One vacuum feed has to be split among four suction cups under a frame. The feed comes down the middle of the frame through an M8 x 1 thread, 5.5 mm long and open at the top. Take the frame's underside as z = 0.

The four cups lie on the diagonals, and their own ports are at z = -4.25, so the outlets should be at that height and point along the diagonals. Each outlet takes an M5 barbed fitting with a 3.5 mm thread and a 7 mm hexagon. On the x and y axes, 11 mm from the centre, are M3 cap screws with 5.5 mm heads, sunk flush in the frame. They must go in and out with the manifold in place. The panel being carried lies at z = -26.

Vacuum is -0.6 bar, with some dust drawn in, so it must come apart for cleaning. 20 a year.

Outlets that must point four ways on a screwed-in piece decide the seating. The body stops 0.25 mm short of the frame, so it can be turned until the ports face the diagonals, and thread sealant holds and seals it there.

The body is 14 mm square, 8.25 mm tall, with an M5 port in each flat. Square corners would reach 9.9 mm from the centre and cover the cap screws, whose heads begin at 8.25 mm, so they are turned off to a 16 mm circle. The M8 stud is 5.5 mm long, with a 6.7 mm neck so the thread runs in fully.

A 4 mm bore from the top meets all four ports and stays closed below, so there is no extra plug to leak. It is turned from square 6061-T6 bar in one chucking, then drilled and tapped in each flat and anodised.

CAD program (CadQuery, mm):

```python
"""Hub manifold. Shares the vacuum feed among four M5 ports. Its corners are turned off to let the cap screws by.

The frame's underside is z = 0. The ports are drawn along x and y; in the frame the part stands 45 degrees round, with its ports on the diagonals.
"""

import math
import cadquery as cq

PITCH = {2: 0.4, 2.5: 0.45, 3: 0.5, 4: 0.7, 5: 0.8, 6: 1.0, 8: 1.0}  # coarse, but for M8 x 1
DRILL_POINT = 140
SHORT_PORT_THREAD = 4.7
FRAME_Z = 29
MANIFOLD_W, MANIFOLD_D, MANIFOLD_GAP, MANIFOLD_BORE, MANIFOLD_BORE_TO = 14, 16, 0.25, 4, -6
MANIFOLD_THREAD, MANIFOLD_STUD, MANIFOLD_NECK_D, MANIFOLD_NECK_L = 8, 5.25, 6.7, 1.5
CUP_H = 20.5
STEM_HEX_Z = CUP_H - FRAME_Z
TUBE_Z = STEM_HEX_Z / 2


def point_length(d):
    return d / 2 / math.tan(math.radians(DRILL_POINT / 2))


def blind_hole(d, top, bottom):
    """A drilled hole with its point, on the Z axis."""
    return revolved([(0, top), (d / 2, top), (d / 2, bottom), (0, bottom - point_length(d))])


def bore(d, depth):
    """A bore into the +x face, at the height of the tubes."""
    return cq.Workplane("YZ", origin=(MANIFOLD_W / 2, 0, TUBE_Z)).circle(d / 2).extrude(-depth)


def revolved(points):
    """A solid turned about Z, from (radius, z) corners."""
    return cq.Workplane("XZ").polyline(points).close().revolve(360, (0, 0, 0), (0, 1, 0))


thread, neck, top = MANIFOLD_THREAD / 2, MANIFOLD_NECK_D / 2, MANIFOLD_STUD
height = -STEM_HEX_Z - MANIFOLD_GAP
block = cq.Workplane("XY", origin=(0, 0, STEM_HEX_Z))
manifold = block.rect(MANIFOLD_W, MANIFOLD_W).extrude(height).intersect(block.circle(MANIFOLD_D / 2).extrude(height))
stud = revolved([(0, -MANIFOLD_GAP), (neck, -MANIFOLD_GAP), (neck, MANIFOLD_NECK_L - MANIFOLD_GAP), (thread, MANIFOLD_NECK_L - MANIFOLD_GAP),
                 (thread, top - thread + neck), (neck, top), (0, top)])
manifold = manifold.union(stud).cut(blind_hole(MANIFOLD_BORE, top, MANIFOLD_BORE_TO))

port = bore(5 - PITCH[5], MANIFOLD_W / 2).union(bore(5, SHORT_PORT_THREAD))
for k in range(4):
    manifold = manifold.cut(port.rotate((0, 0, 0), (0, 0, 1), 90 * k))

result = manifold
```
